Please design the cover that closes the port bow of a small catamaran between deck and handle, 25 a year, for sun, salt water and knocks. X runs from the stern, Y from the centreline, Z from the ground. The deck's top is at Z 815, with an M6 thread at X 685, Y 485. Beside the deck a 25 mm wide bearer along Y 535 reaches Z 837, and ends at X 705. Outboard lies a side cover that leans out 19 degrees through Y 570, Z 839, and toes in 1.5 degrees ahead of X 790; an M6 screw comes through it at X 1180, Z 748. At the front a 60 mm wide post has its aft face at X 1240, Y 550, and a 14 mm handle rod with a nut leaves it at Z 725. Rails between Y 500 and 600 reach Z 705, and a rib of the float under them reaches in to Y 436 at X 1103, Z 606. A gearbox reaches Y 375 up to X 828. The side cover, whose top lies over the deck's screw, comes off first; then this one must come off upward with the handle in place.

At 25 a year a shell like this is laser-cut and folded, not pressed. It is 2 mm 5052-H32, which bends without cracking and stands salt water, and it is powder-coated.

A flat foot lies on the deck and takes the M6 screw. Ahead of it the top slopes from Z 817 to 758. The outer wall follows the side cover's lean and toe, 2 mm further in, so the two sheets lie together. A clinch nut in it takes the side screw, because nobody can hold a nut behind it.

The inner wall starts at Y 380, outboard of the gearbox, and runs out to Y 452 at the bow. The front wall lies on the post. It has a 16 mm slot, open at the bottom, that drops over the 14 mm handle rod. The rod's nut then clamps the wall, and the handle stays in place when the cap is lifted off. The wall ends at Z 710, 5 mm above the rails.

The model, in CadQuery:

```python
"""Port bow cap."""

import math
import cadquery as cq

FLOAT_Y = 550
FLOAT_Z = 430
BAND_R = 212
FRAME_TOP = 812
FRONT_X = 685
RAIL_H = 60
RAIL_CLEAR = 3
RAIL_Z = FLOAT_Z + BAND_R + RAIL_CLEAR + RAIL_H / 2
RAIL_TOP = RAIL_Z + RAIL_H / 2
BEARER = 25
SKIN, SHEET, HEAVY_SHEET = 2, 3, 5
BEND_R = {SKIN: 2.5, SHEET: 4, HEAVY_SHEET: 6.5}
COVER_Z = FRAME_TOP + BEARER + SKIN
COVER_CREASE_X = 790
COVER_OUT_Y = 570
COVER_LEAN = 19
COVER_TOE = 1.5
DECK_Z = FRAME_TOP + SHEET
CAP_X0, CAP_KNEE_X, CAP_X1 = 668, 800, 1240
CAP_Z0, CAP_Z1, CAP_HEM_Z = DECK_Z + SKIN, 758, 611
CAP_Y0, CAP_Y1 = 380, 452
CAP_SCREW, CAP_SIDE_SCREW = (FRONT_X, 485), (1180, 748)
DECK_WING_Y = 512
HANDLE_PITCH = 48
BOW_HANDLE_Z = 701
CLEAR = {3: 3.4, 4: 4.5, 5: 5.5, 6: 6.6, 8: 9, 10: 11, 12: 12.5}
CLINCH = {4: (5.4, 7.9, 2), 5: (6.4, 8.7, 2), 6: (8.7, 11, 4)}  # shank, body, height


def outline(*corners):
    """A polygon through (x, y) or (x, y, corner radius)."""
    points = [c[:2] for c in corners]
    sketch = cq.Sketch().polygon(points + points[:1])
    for c in corners:
        if len(c) > 2 and c[2]:
            sketch = sketch.vertices(cq.selectors.NearestToPointSelector((c[0], c[1], 0))).fillet(c[2]).reset()
    return sketch


def facet(plane, corners, t):
    """A flat plate under the plane, through the corners (x, y, z[, radius])."""
    flat = []
    for c in corners:
        p = plane.toLocalCoords(cq.Vector(*c[:3]))
        flat.append((p.x, p.y, *c[3:]))
    return cq.Workplane(plane).placeSketch(outline(*flat)).extrude(-t)


def folded(t, base, *flanges):
    """Folded sheet from the sharp corners (x, y, z[, radius]) of its outer face. The base runs anticlockwise as seen from
    outside; the first two corners of each flange lie on an edge of the base, and the flange folds down from there."""
    r = BEND_R[t]
    corners = [cq.Vector(*c) for c in base]
    normal = (corners[1] - corners[0]).cross(corners[2] - corners[1])
    sheet = facet(cq.Plane(corners[0], corners[1] - corners[0], normal), base, t)
    bends = []
    for flange in flanges:
        a, b, c = (cq.Vector(*v[:3]) for v in flange[:3])
        for p, q in zip(corners, corners[1:] + corners[:1]):
            if all((v - p).Length + (v - q).Length < (q - p).Length + 1e-5 for v in (a, b)):
                break
        near = cq.Plane(p, q - p, normal)
        far = cq.Plane(q, p - q, (p - q).cross(c - b))
        angle, length = near.zDir.getAngle(far.zDir), (q - p).Length
        back = (r + t) * math.tan(angle / 2)
        # both plates stop where the bend begins
        strips = [
            cq.Workplane(side).moveTo(length / 2, 0).rect(3 * length, 2 * back).extrude(2 * t, both=True)
            for side in (near, far)
        ]
        sheet = sheet.cut(strips[0])
        bends.append((facet(far, flange, t).cut(strips[1]), near, far, angle, back))

    parts = []
    for plate, near, far, angle, back in bends:
        spans = [
            [near.toLocalCoords(v.Center()).x for v in body.vertices().vals()
             if abs(side.toLocalCoords(v.Center()).y - back) < 1e-4]
            for body, side in ((sheet, near), (plate, far))
        ]
        u0, u1 = max(map(min, spans)), min(map(max, spans))
        edge = cq.Plane(near.toWorldCoords((u0, back, 0)), near.xDir, near.yDir)
        bend = (
            cq.Workplane(edge)
            .rect(u1 - u0, t, centered=False)
            .revolve(math.degrees(angle), (0, r + t, 0), (1, r + t, 0))
        )
        parts += [bend, plate]
    for part in parts:
        sheet = sheet.union(part, tol=1e-4)
    return sheet


def cover_side(x, z, inside=0):
    """The point at x and z on the neighbouring side cover's leaning face, or so far inside it; ahead of the crease the side toes in."""
    lean, toe = math.radians(COVER_LEAN), math.radians(COVER_TOE)
    return x, COVER_OUT_Y + (COVER_Z - z) * math.tan(lean) - (max(x - COVER_CREASE_X, 0) * math.tan(toe) + inside / math.cos(toe)) / math.cos(lean), z


def cap_side_seat():
    x, z = CAP_SIDE_SCREW
    at, ahead, above = (cq.Vector(*p) for p in (cover_side(x, z), cover_side(x + 1, z), cover_side(x, z + 1)))
    return cq.Plane(at, ahead - at, (above - at).cross(ahead - at))


def top_z(x):
    return CAP_Z0 + (CAP_Z1 - CAP_Z0) * (x - CAP_KNEE_X) / (CAP_X1 - CAP_KNEE_X)


def inner(x, z=None):
    return x, CAP_Y0 + (CAP_Y1 - CAP_Y0) * (x - CAP_KNEE_X) / (CAP_X1 - CAP_KNEE_X), z or top_z(x)


def outer(x, drop=0):
    return cover_side(x, top_z(x) - drop, SKIN)


x0, x1, out_y, step_x = CAP_KNEE_X + 5, CAP_X1 - 6, outer(CAP_KNEE_X)[1], FRONT_X + 30
y0, y1, sill, eye = CAP_Y1 + 6, outer(CAP_X1)[1] - 6, RAIL_TOP + 5, BOW_HANDLE_Z + HANDLE_PITCH / 2 + 9
sheet = folded(
    SKIN,
    [inner(CAP_KNEE_X), inner(CAP_X1), outer(CAP_X1), outer(CAP_KNEE_X)],
    [(CAP_KNEE_X, CAP_Y0 + 6, CAP_Z0), (CAP_KNEE_X, out_y - 6, CAP_Z0), (step_x, out_y - 6, CAP_Z0, 4), (step_x, DECK_WING_Y, CAP_Z0, 4),
     (CAP_X0, DECK_WING_Y, CAP_Z0, 4), (CAP_X0, CAP_Y0 + 6, CAP_Z0, 4)],
    [inner(x0), inner(x1), (*inner(x1, CAP_HEM_Z), 10), (*inner(x0, CAP_HEM_Z - 15), 10)],
    [outer(x0), outer(x1), (*outer(x1, 32), 4), (*outer(x0, 32), 4)],
    [(CAP_X1, y0, CAP_Z1), (CAP_X1, y1, CAP_Z1), (CAP_X1, y1, sill, 4), (CAP_X1, FLOAT_Y + 8, sill, 2), (CAP_X1, FLOAT_Y + 8, eye, 7),
     (CAP_X1, FLOAT_Y - 8, eye, 7), (CAP_X1, FLOAT_Y - 8, sill, 2), (CAP_X1, y0, sill, 4)])

screw_hole = cq.Workplane("XY", origin=(*CAP_SCREW, CAP_Z0)).circle((CLEAR[6] + 0.4) / 2).extrude(-SKIN)
clinch_hole = cq.Workplane(cap_side_seat()).workplane(offset=-SKIN / 2).circle(CLINCH[6][0] / 2).extrude(-2 * SKIN)

result = sheet.cut(screw_hole).cut(clinch_hole)
```
